On this quadcopter a landing leg stands under each motor. Design the part that holds the leg to the plate, so that a bent leg comes off while the motor stays on. Datum: motor axis and plate underside.
- Plate: 3 mm thick, with an 8 mm hole on the axis and four 3.4 mm holes on a 19 mm circle.
- Motor foot on top: M3 threads 4.5 mm deep, with the windings just above. M3 x 10 screws come from below; their heads are 5.7 mm across.
- Leg: tube, 8 mm outside and 6 mm inside, with its top end 3 mm below the plate and an M3 cross screw 10 mm below the plate.
- Loads at the foot, 126 mm down: 95 N upward on landing or, separately, 20 N sideways.
- 400 a year.

The motor's own four screws can clamp this part too, which saves a second set of holes. It is 6061-T6 throughout, so plastic can't creep and loosen the motor.

The flange is 3 mm thick. With the 3 mm plate, an M3 x 10 screw enters the motor foot by 4 mm and stops short of the windings. A 2 mm flange would let it through the 4.5 mm foot. At 26 mm across, the flange covers the screw heads, which reach 12.35 mm from the axis. A 7.9 mm pilot, 2 mm high, centres it in the plate.

Between the heads there is room for a socket of 12 mm. Its 8.1 mm bore takes 16 mm of the tube, and the tube stands on the bore's floor, so landing loads bypass the cross screw. That screw, in a 3.2 mm hole, only keeps the leg in.

All of it is round, so it is turned from bar; the screw holes are drilled in a jig.

The model, in build123d:

```python
"""Leg mount. Centred in the plate under a motor and clamped, metal on metal, by the motor's screws"""

from build123d import *

UNDER = (Align.CENTER, Align.CENTER, Align.MAX)
M3_CLEAR = 3.4
MOUNT_T = 3
MOTOR_PCD = 19
MOUNT_D, MOUNT_BORE, PILOT_D, PILOT_H, SOCKET_D, SOCKET_BORE, SOCKET_END = 26, 5, 7.9, 2, 12, 8.1, 19
LEG_SCREW_DROP = 10
LEG_SCREW_HOLE = 3.2


def turned(profile):
    """The half section (r, z) of a round piece."""
    with BuildSketch(Plane.XZ, mode=Mode.PRIVATE) as section:
        with BuildLine():
            Polyline(*profile, close=True)
        make_face()
    return section.sketch


def mount_profile():
    """The outside of a leg mount as radius and height, from the end of its socket up to its pilot."""
    socket, flange, pilot = SOCKET_D / 2, MOUNT_D / 2, PILOT_D / 2
    return [(socket - 0.3, -SOCKET_END), (socket, 0.3 - SOCKET_END), (socket, -MOUNT_T - 0.5), (socket + 0.5, -MOUNT_T), (flange - 0.3, -MOUNT_T), (flange, 0.3 - MOUNT_T),
            (flange, 0), (pilot, 0), (pilot, PILOT_H - 0.4), (pilot - 0.4, PILOT_H)]


bore = SOCKET_BORE / 2
with BuildPart() as mount:
    revolve(turned([*mount_profile(), (MOUNT_BORE / 2, PILOT_H), (MOUNT_BORE / 2, -MOUNT_T), (bore, -MOUNT_T), (bore, 0.4 - SOCKET_END), (bore + 0.4, -SOCKET_END)]), Axis.Z)
    with PolarLocations(MOTOR_PCD / 2, 4, 45):
        Cylinder(M3_CLEAR / 2, MOUNT_T, align=UNDER, mode=Mode.SUBTRACT)
    with Locations((0, 0, -LEG_SCREW_DROP)):
        Cylinder(LEG_SCREW_HOLE / 2, SOCKET_D + 2, rotation=(0, 90, 0), mode=Mode.SUBTRACT)

result = mount.part
```
